Two of these pins turn the wafer chuck of a spin coater. The operator pushes the chuck down over the spindle without looking at its angle, and the pins must find their holes by themselves.

The pins stand in an aluminium collar, 10 mm either side of the axis, in blind holes 2.95 mm in diameter and 6 mm deep. Heights from the collar's top: the chuck's underside comes to rest at 0. It has ten holes on the same circle, 3.3 mm in diameter and 9 mm deep, each opening into a 60° funnel 6.5 mm wide and 2.8 mm deep. On its way down the chuck meets an O-ring on the spindle when its underside is at about 2.6 mm. From there it grips and is hard to turn.

The motor's peak torque is 1.9 N m for the pair. Resist, PGMEA and isopropanol reach the pins. With two in each of 100 machines, we need 200 a year.

The pin has to bring the chuck to the right angle while it still turns freely, which sets its length. It stands 8 mm proud. When the O-ring starts to grip at 2.6 mm, the tip is already 5.4 mm inside the chuck, past the 2.8 mm funnel and in the straight hole. Fully down, 1 mm stays free above it.

The last 2 mm taper to a 0.3 mm tip, so it slides off the ridge between two funnels instead of standing on it. The rest is a 3 mm cylinder; the pin is 14 mm long in all. Its lower 6 mm have a fine straight knurl, 3 mm over the crests, and press into the collar, led in by a small chamfer.

At peak torque each pin carries 1.9 / (2 × 0.010) = 95 N if both share. The force acts about 4.4 mm up, in the middle of the straight contact: 95 × 4.4 / 2.65 mm³ = 158 MPa, under the roughly 205 MPa at which annealed 304 yields. But they may not share: the holes leave 0.3 mm of play, and a small error in their places puts the whole 190 N on one pin. That makes 315 MPa, and annealed 304 would bend. So the bar must be cold-drawn 304 that yields at 500 MPa or more. That steel also stands the solvents bare. Pins are turned from bar, knurled and tumbled.

CAD program (FreeCAD, mm):

```python
"""Drive pin. Its point finds the chuck before the O-ring grips.
The foot lies on z = 0, so the collar's top is at z = 6. The knurl on the lower 6 mm is not drawn."""

import FreeCAD as App
import Part
from FreeCAD import Vector

EDGE = 0.3
PIN_D = 3
PIN_L = 14
PIN_TIP_D = 0.3
PIN_POINT = 2

# The half section, as (radius, height)
PIN_OUTSIDE = [
    (0, 0),
    (PIN_D / 2 - EDGE, 0),
    (PIN_D / 2, EDGE),
    (PIN_D / 2, PIN_L - PIN_POINT),
    (PIN_TIP_D / 2, PIN_L),
    (0, PIN_L),
]

section = Part.Face(Part.makePolygon([Vector(r, 0, z) for r, z in PIN_OUTSIDE + PIN_OUTSIDE[:1]]))
pin = section.revolve(Vector(0, 0, 0), Vector(0, 0, 1), 360)

result = pin
Part.show(result)
```
